- Seals a piston bore and the small air gallery beside it, as one space, between an aluminium body and its port cover.
- Datum: the bore's centre on the body's end face.
- Bore 18 mm, its mouth chamfered to 19. Gallery 3 mm, 9 mm across and 14.5 mm up.
- The cover has a recess 1.2 mm deep: a 22 mm circle round the datum, joined to a slot 9 wide whose round end is centred on the gallery.
- An air duct of 2.5 mm opens into the recess 8 mm across and 14.5 mm up. It must stay open.
- A 10 mm shock absorber passes through the circle, 1.25 mm off centre.
- Air at up to 0.6 MPa with a trace of oil, 10 to 40 °C.
- Each unit has a left-hand and a right-hand place; 600 gaskets a year in all.

Nitrile stands the oil in the air. The shape is flat, so it is cut from sheet by laser, and 600 a year need no mould. Both faces are alike, so one gasket turned over serves the other side.

The outline is that of the recess. Air pushes the band outward, and the wall is already there to hold it.

Sheet of 1.5 mm in a 1.2 mm recess is squeezed by 0.3 mm, a fifth. The band is 2 mm wide all round. At the bore its inner edge lies on the 18 mm circle; the chamfer takes 0.5 mm of that, so 1.5 mm bears on flat metal.

Along the slot the band leaves an opening 5 mm wide. Before it is squeezed, that clears the gallery by 1 mm and the duct by 0.4 mm. The wall makes the band spread inward, by about 0.5 mm, so it may lap the duct's edge by 0.1 mm, which hardly narrows a 2.5 mm way. The open middle also gives the squeezed rubber room to spread.

The model, in FreeCAD:

```python
"""Cover gasket. x runs across and y up; the bore's centre, the brief's datum, lies at (15, 16), and z = 0 is one face."""

import math

import FreeCAD as App
import Part
from FreeCAD import Vector

BORE_Y = 15
BORE_Z = 16
GALLERY_Y = 24
PORT_Z = 30.5
KEYHOLE_D = 22
KEYHOLE_W = 9
GASKET_T, GASKET_BAND = 1.5, 2


def keyhole(inset=0):
    bore = Vector(BORE_Y, BORE_Z, 0)
    port = Vector(GALLERY_Y, PORT_Z, 0)
    radius = KEYHOLE_D / 2 - inset
    half_width = KEYHOLE_W / 2 - inset

    along = (port - bore).normalize()
    across = Vector(-along.y, along.x, 0)
    neck = bore + along * math.sqrt(radius**2 - half_width**2)

    a = neck - across * half_width
    b = port - across * half_width
    c = port + across * half_width
    d = neck + across * half_width
    wire = Part.Wire([
        Part.LineSegment(a, b).toShape(),
        Part.Arc(b, port + along * half_width, c).toShape(),
        Part.LineSegment(c, d).toShape(),
        Part.Arc(d, bore - along * radius, a).toShape(),
    ])
    return Part.Face(wire)


outer = keyhole().extrude(Vector(0, 0, GASKET_T))
inner = keyhole(GASKET_BAND).extrude(Vector(0, 0, GASKET_T))

result = outer.cut(inner)
Part.show(result)
```
